This circuit board sits under a drone's controller, holds it by its pins and links it to the rest of the craft. From the hub centre, x right as seen from the front and y rearward, it rests on M3 spacers at (±18, -14) and (±14, 24).

The controller has two 2 x 20 headers of 2.54 mm pitch, centred at (±29.21, 7.8) and running fore and aft; only the six rows at each end of a header are used. Plugging it in one row off would destroy it. Arm screws with 5.5 mm heads lie below at (±22.7, -23.6) and (0, 26) and must be reached with this board in place. A hoop's uprights stand 92.6 mm apart round it. The yearly number is 30.

The outer pins lie 30.5 mm from the centre line and the holes for the blanked sockets outside them 33.0 mm, so a 72 mm square board leaves 3.0 mm of edge beyond the last holes' centres and passes between the hoop's uprights. It is 1.6 mm FR4, etched and drilled, which suits 30 a year without tooling.

On the left, two groups of 2 x 6 holes match the used ends of the header. On the right, I drill 2 x 7 at each end, with the extra row just beyond the header. Sockets with that row blanked block the controller if it is offered one row too far forward or back. Alone, they would still let it in one 2.54 mm column to the side, where one column of pins hangs free and the other meets the wrong contacts. So six more 1.0 mm holes on each side, at x = ±33.02 and level with the six used rows at the front, take a fully blanked 1 x 6 socket outside each header. Whichever way the controller is shifted, the outer pins of one header land on it.

The arm screws decide the outline. Two 7 mm notches in the front edge and a 7 mm hole at the rear let key and screw pass, so an arm can be changed without taking the board off. Four 3.2 mm holes fit the spacers.

The model, in build123d:

```python
"""Carrier."""

from build123d import *

SIDES = (1, -1)
SWEEP = 25
FRONT_ROOT_Y, REAR_ROOT_Y = -13.0, 1.0
INNER_BOLT_R = 25.0
OUTER_BOLT_R = 60.0
BOARD = 1.6
PITCH = 2.54
PIN_HOLE = 1.0
SPACERS = [(s * x, y) for x, y in ((18.0, -14.0), (14.0, 24.0)) for s in SIDES]
CARRIER_SIZE, CARRIER_Y, CARRIER_CORNER = (72.0, 72.0), 10.0, 1.0
ROW_X, ROW_Y = 11.5 * PITCH, 7.8
CARRIER_SOCKETS = [(-ROW_X, ROW_Y + k * 7 * PITCH) for k in SIDES]
KEYED_SOCKETS = [(ROW_X, ROW_Y + k * 7.5 * PITCH) for k in SIDES]  # a blanked row beyond each end of the header
BLANKED_SOCKETS = [(s * (ROW_X + 1.5 * PITCH), ROW_Y - 7 * PITCH) for s in SIDES]  # a blanked column outside each header
ACCESS = 7.0  # for key and screw, over each inner arm screw
ARMS = {"left": Pos(0, FRONT_ROOT_Y) * Rot(0, 0, 180 + SWEEP), "right": Pos(0, FRONT_ROOT_Y) * Rot(0, 0, -SWEEP), "rear": Pos(0, REAR_ROOT_Y) * Rot(0, 0, 90)}
ARM_BOLTS = [arm * Pos(r, 0) for arm in ARMS.values() for r in (INNER_BOLT_R, OUTER_BOLT_R)]
INNER_BOLTS = [(bolt.position.X, bolt.position.Y) for bolt in ARM_BOLTS[::2]]


def pin_grid(columns, rows):
    return GridLocations(PITCH, PITCH, columns, rows, align=(Align.CENTER, Align.CENTER))


def carrier_outline():
    """Open over the three inner arm screws: two notches in the front edge and a hole"""
    with BuildSketch() as plan:
        with Locations((0, CARRIER_Y)):
            RectangleRounded(*CARRIER_SIZE, CARRIER_CORNER)
        with Locations(*INNER_BOLTS):
            Circle(ACCESS / 2, mode=Mode.SUBTRACT)
        with Locations(*INNER_BOLTS[:2]):
            Rectangle(ACCESS, ACCESS, align=(Align.CENTER, Align.MAX), mode=Mode.SUBTRACT)
    return plan.sketch


with BuildPart() as board:
    with BuildSketch():
        add(carrier_outline())
        with Locations(*SPACERS):
            Circle(1.6, mode=Mode.SUBTRACT)
        for places, columns, rows in ((CARRIER_SOCKETS, 2, 6), (KEYED_SOCKETS, 2, 7), (BLANKED_SOCKETS, 1, 6)):
            with Locations(*places):
                with pin_grid(columns, rows):
                    Circle(PIN_HOLE / 2, mode=Mode.SUBTRACT)
    extrude(amount=BOARD)

result = board.part
```
